A spraying drone carries a small forward camera at its nose. This part holds it on the body.

Datum: the body's centre, on its flat underside; x to the side, nose toward −y, z up.
- Body: two M3 threaded inserts in the underside at x = ±18, y = −158. The nose face is nearly flat, stands at y = −173.4 and is about 117 mm wide.
- Camera: under 0.2 kg, four M3 threads at x = ±32, z = 12 and 38, facing forward.
- The camera's screws may go in before the part is fitted to the body. Their heads are 1.65 mm high.
- Top of the part below z = 73, where the canopy begins.
- Landings at 3 g, spray mist, hosing down, sun.
- 4,000 a year.

The camera looks forward but the threads are in the underside, so the part is an L: a foot under the body and a plate standing up in front of the nose. At 3 g the camera weighs only 6 N, so stiffness and corrosion matter more than strength. Injection-moulded PA6-GF30 gives both, with no coating to chip.

The plate is 102 mm wide, 52 mm high and 4.4 mm thick. Its rear face is at y = −177, which leaves 3.6 mm to the nose. That clears the 1.65 mm heads of screws put in from behind. The foot is 3 mm thick and narrows toward the two body screws. All six holes are 3.4 mm.

The part is moulded standing on its foot. The plate has 0.55° of draft, and one slide forms the four camera holes, which lie across the mould's opening. The top corners are rounded to 7 mm.

The model, in CadQuery:

```python
"""Camera mount. An upright plate on a foot, z = 0 against the body's underside."""

import cadquery as cq

RIB_DRAFT = 0.55
CLEAR = {3: 3.4, 4: 4.5}
CAMERA_SCREW = (18, -158)
CAMERA_HOLES = [(x, z) for x in (-32, 32) for z in (12, 38)]
CAMERA_W, CAMERA_Y, CAMERA_T, CAMERA_H, CAMERA_FOOT = 102, -177, 4.4, 52, 3


def both_sides(half):
    """A whole outline from its half at +x."""
    return [*half, *((-x, y) for x, y in reversed(half) if x)]


CAMERA_SCREWS = [(side * CAMERA_SCREW[0], CAMERA_SCREW[1]) for side in (1, -1)]

back = CAMERA_Y - CAMERA_T

plate = (
    cq.Workplane("XY", origin=(0, CAMERA_Y - CAMERA_T / 2, -CAMERA_FOOT))
    .rect(CAMERA_W, CAMERA_T)
    .extrude(CAMERA_H, taper=RIB_DRAFT)
    .faces(">Z")
    .edges("|Y")
    .fillet(7)
)

outline = both_sides([(44, back + 1), (44, CAMERA_Y + 5), (26, CAMERA_SCREW[1] + 7)])
foot = (
    cq.Workplane("XY", origin=(0, 0, -CAMERA_FOOT))
    .placeSketch(cq.Sketch().polygon([*outline, outline[0]]).vertices(">Y").fillet(5))
    .extrude(CAMERA_FOOT, taper=2)
)

screw_holes = (
    cq.Workplane("XY", origin=(0, 0, -CAMERA_FOOT))
    .pushPoints(CAMERA_SCREWS)
    .circle(CLEAR[3] / 2)
    .extrude(CAMERA_FOOT)
)
camera_holes = (
    cq.Workplane("XZ", origin=(0, CAMERA_Y, 0))
    .pushPoints(CAMERA_HOLES)
    .circle(CLEAR[3] / 2)
    .extrude(CAMERA_T)
)

result = plate.union(foot).cut(screw_holes).cut(camera_holes)
```
